Many servers leave us without an optical drive. Its window in the front plate then needs closing, so that air doesn't take a short cut past the disks and nothing falls in. The piece must come out again when a customer fits a drive.

The window is 129.6 mm wide and 14 mm high; take its centre and the plate's front face as datum. Behind it stands the drive's bracket. Its two upright sides have inner faces 128.6 mm apart, centred, and run from 2 to 18 mm back at least. Its floor lies 7.35 mm below the centre. Each side has a 3.4 mm hole, 10 mm back and 0.35 mm below the centre, for an M3 x 5 screw from outside; the sides are 1 mm thick. The visible face should be flush with the plate.

It carries no load but its own weight. A locked door covers it. 3,000 a year.

A shallow U closes the window and holds itself: a face flush with the plate, and two legs that lie against the bracket's sides. The width over the legs is 128.6 mm, which leaves 0.5 mm to the window at each end.

The face is 12 mm high and stands 1 mm above the bracket's floor. The slits left in the window are 0.65 mm below and 1.35 mm above, small enough for the job, and the blank slides in clear of the floor.

The legs reach 16 mm back, which puts the screw holes well clear of the bends. Each hole is an extruded, tapped collar, since 1 mm of sheet would hold only two turns of M3.

It is 1 mm galvanised steel, punched, tapped and bent. Because customers take it out by hand, it is tumbled to remove the burrs.

CAD program (CadQuery, mm):

```python
"""Optical blank, drawn where it sits in the chassis: x runs to the rear, y to the left, z up.

The window's centre, on the plate's front face, is at (24, -126.5, 155.35).
"""

import cadquery as cq

TI = 1  # inner panels; each is bent to an inside radius of one thickness
SIDES = (1, -1)
FRONT = 24
CAGE_Z = 81.25
CAGE_HALF = 64.75
CAGE_TOP = CAGE_Z + CAGE_HALF
OPTICAL_Y, OPTICAL_WIDTH = -126.5, 128.6  # slim optical drive (SFF-8552: 128 x 12.7)

LENGTH, HEIGHT = 16, 12
SCREW_X, SCREW_Z = 34, CAGE_TOP + 9
SCREW_D, COLLAR_HEIGHT = 3, 1.1
INSIDE = OPTICAL_WIDTH - 2 * TI

# U-shaped sheet, open to the rear
inside = (
    cq.Workplane("XY", origin=(FRONT + TI, OPTICAL_Y, CAGE_TOP + 3))
    .box(LENGTH, INSIDE, HEIGHT, centered=(False, True, False))
    .edges("|Z and <X")
    .fillet(TI)
)
blank = (
    cq.Workplane("XY", origin=(FRONT, OPTICAL_Y, CAGE_TOP + 3))
    .box(LENGTH, OPTICAL_WIDTH, HEIGHT, centered=(False, True, False))
    .edges("|Z and <X")
    .fillet(2 * TI)
    .cut(inside)
)

# Extruded and tapped holes, their collars on the inner faces of the wings
for s in SIDES:
    blank = blank.union(
        cq.Workplane("XZ", origin=(SCREW_X, OPTICAL_Y + s * INSIDE / 2, SCREW_Z))
        .circle((SCREW_D + TI) / 2)
        .extrude(s * COLLAR_HEIGHT)
    )
blank = blank.cut(
    cq.Workplane("XZ", origin=(SCREW_X, OPTICAL_Y, SCREW_Z))
    .circle(SCREW_D / 2)
    .extrude(OPTICAL_WIDTH, both=True)
)

result = blank
```
